- Job: a ballast step for an underwater vehicle. The crew adds or removes plates on deck to suit the water's density.
- Mass of each: 60 to 75 g.
- The plates stack on two M6 studs, 28 and 52 mm from the front datum, on the centre line.
- Tightest place, a tapering pod: clear half-width 25 mm at the datum, 20.4 at 33 mm and 13.6 at 65 mm. Ø15 posts stand at (-9, ±18) and (74, 0).
- A Ø10 flood hole in the floor, centred 7 mm behind the datum, must stay open.
- Ten plates and a 7 mm nut must fit on 50 mm of stud.
- Always wet with seawater, handled with cold hands.
- 180 a year.

Ten plates have 43 mm of stud, so each can be 4 mm thick. To reach the mass at that thickness, the plate has to fill the pod's plan: 48 mm wide at the front, 39 at 33 mm and 25 at its end, 65 mm back. That leaves about 1 mm a side and 1.5 mm to the posts.

A notch 18 long and 14 wide at the front keeps the flood hole open through the whole stack. The area left is about 2,140 mm², and 2,140 × 4 × 0.008 g = 68 g.

316 stainless is dense and needs no paint in seawater, but wants rinsing, since it can pit between the plates. The flat outline is laser-cut, deburred and passivated. Holes of 6.6 mm drop easily over M6 studs, and rounded corners spare the fingers.

The model, in build123d:

```python
"""Trim plate."""

from build123d import *

UP = (Align.CENTER, Align.CENTER, Align.MIN)
CLEAR = {3: 3.4, 4: 4.5, 5: 5.5, 6: 6.6}
TRIM_PLATE = [(0, 7, 2), (0, 24, 3), (33, 19.5, 60), (65, 12.5, 3), (65, -12.5, 3), (33, -19.5, 60), (0, -24, 3), (0, -7, 2), (18, -7, 6), (18, 7, 6)]
TRIM_T = 4
TRIM_HOLES = [(28, 0), (52, 0)]


def outline(corners, plane=Plane.XY):
    """A flat shape from its corners (x, y, radius)."""
    with BuildSketch(plane) as sketch:
        Polygon(*[corner[:2] for corner in corners], align=None)
        for x, y, r in corners:
            if r:
                fillet(sketch.sketch_local.vertices().sort_by_distance((x, y, 0))[0], r)
    return sketch.sketch


def bore(spots, d, z=0, depth=400):
    """Plain holes along Z, from z upward."""
    with Locations(*[(x, y, z) for x, y in spots]):
        Cylinder(d / 2, depth, align=UP, mode=Mode.SUBTRACT)


with BuildPart() as plate:
    extrude(outline(TRIM_PLATE), TRIM_T, dir=(0, 0, 1))
    bore(TRIM_HOLES, CLEAR[6])

result = plate.part
```
